A motor's pinion must drive a quadcopter rotor at a sixth of its speed, up to 5,500 rpm and 6.8 mN·m at the rotor, running dry. The pinion has 9 teeth of module 0.4 and 20°, shifted by +0.4; it is 12.6 mm from the rotor axis and covers z −0.2 to 3.4, where z = 0 is the lower end of the rotor shaft. That shaft is 1.47 mm thick and knurled over its lowest 3.5 mm. A bush 4 mm across, with its face at z 4.0, takes the rotor's 0.52 N of lift from this part. Two screws with 3.2 mm heads sit above, 6.8 mm either side of the axis, and must be driven from below with the part in place. The housing leaves a radius of 11.4 mm from z −0.6. The product uses four, or 400,000 a year.

Six to one on nine teeth asks for 54. The wheel's profile is shifted by −0.4, which cancels the pinion's shift and keeps the centres at 12.6 mm. It is moulded in acetal, which runs dry at this load: 6.8 mN·m at 10.8 mm radius is 0.63 N on the teeth. Hobbing 400,000 wheels would add a step for no need.

The teeth are 2.4 mm wide and lie wholly within the pinion's length. Inside them a 1 mm web saves mass. It has six 3.8 mm holes on a 6.8 mm radius; turned to the right place, an opposite pair lets the 3.2 mm screw heads and the driver through.

The hub is 4 mm across and 3.7 mm high. That leaves 0.3 mm to the bush, against which it runs once the rotor lifts. Its 1.39 mm bore presses on the knurl. All teeth lie in one mould half, and a ring gate at the hub fills the wheel evenly and keeps it round.

The part in CadQuery (millimetres):

```python
"""Spur gear. 54 teeth, module 0.4, with a thin web and lightening holes"""

import math
import cadquery as cq

DRAFT = 0.6
POD_SCREW_Y = 6.8
MODULE = 0.4
GEAR_TEETH = 54
SHIFT = 0.4
BACKLASH = 0.08
GEAR_RELIEF = 0.02
GEAR_FACE = 2.4
GEAR_WEB = 1
GEAR_RIM_R = 9.1
GEAR_HUB_D = 4
GEAR_HUB_L = 3.7
GEAR_HOLES, GEAR_HOLE_D, GEAR_HOLE_R = 6, 3.8, POD_SCREW_Y      # the pod's two screws and their driver pass through opposite holes
KNURL_BORE = 1.39


def slope(degrees):
    return math.tan(math.radians(degrees))


def polar(r, degrees):
    return r * math.cos(math.radians(degrees)), r * math.sin(math.radians(degrees))


def post(d, root, tip, draft=DRAFT):
    """An upright boss or core pin: d across at its tip, wider toward its root by the draft."""
    return turned([(0, root), (d / 2 + abs(tip - root) * slope(draft), root), (d / 2, tip), (0, tip)])


def turned(corners):
    """A ring or disc about z through (r, z) corners."""
    return cq.Workplane("XZ").polyline(corners).close().revolve(360, (0, 0), (0, 1))


def toothed(teeth, shift, relief):
    """Outline of an involute wheel, 20 degrees, with a tooth on +x; each flank is one arc through three points of the involute"""
    pitch, angle = MODULE * teeth / 2, math.radians(20)
    base, tip, root = pitch * math.cos(angle), pitch + MODULE * (1 + shift) - relief, pitch - MODULE * (1.25 - shift)
    involute = lambda a: math.tan(a) - a
    thick = MODULE * (math.pi / 2 + 2 * shift * math.tan(angle)) - BACKLASH / 2
    half = lambda r: math.degrees(thick / 2 / pitch + involute(angle) - involute(math.acos(min(base / r, 1))))
    at = lambda r, way, mid: polar(r, mid + way * half(r))
    start = max(base, root)
    middle = (start + tip) / 2
    outline = cq.Workplane("XY").moveTo(*at(root, -1, 0))
    for k in range(teeth):
        a, after = 360 * k / teeth, 360 * (k + 1) / teeth
        if root < base:
            outline = outline.lineTo(*at(base, -1, a))
        outline = (
            outline.threePointArc(at(middle, -1, a), at(tip, -1, a))
            .lineTo(*at(tip, 1, a))
            .threePointArc(at(middle, 1, a), at(start, 1, a))
        )
        if root < base:
            outline = outline.lineTo(*at(root, 1, a))
        outline = outline.threePointArc(polar(root - 0.03, (a + after) / 2), at(root, -1, after))
    return outline.close()


rim = (
    toothed(GEAR_TEETH, -SHIFT, GEAR_RELIEF)
    .extrude(GEAR_FACE)
    .cut(cq.Workplane("XY").circle(GEAR_RIM_R).extrude(GEAR_FACE))
)
web = (
    cq.Workplane("XY", origin=(0, 0, (GEAR_FACE - GEAR_WEB) / 2))
    .circle(GEAR_RIM_R)
    .polarArray(GEAR_HOLE_R, 90, 360, GEAR_HOLES)
    .circle(GEAR_HOLE_D / 2)
    .extrude(GEAR_WEB)
)
bore = turned([(0, 0), (KNURL_BORE / 2, 0), (KNURL_BORE / 2, GEAR_HUB_L - 0.3), (KNURL_BORE / 2 + 0.3, GEAR_HUB_L), (0, GEAR_HUB_L)])

result = rim.union(web).union(post(GEAR_HUB_D, 0, GEAR_HUB_L)).cut(bore)
```
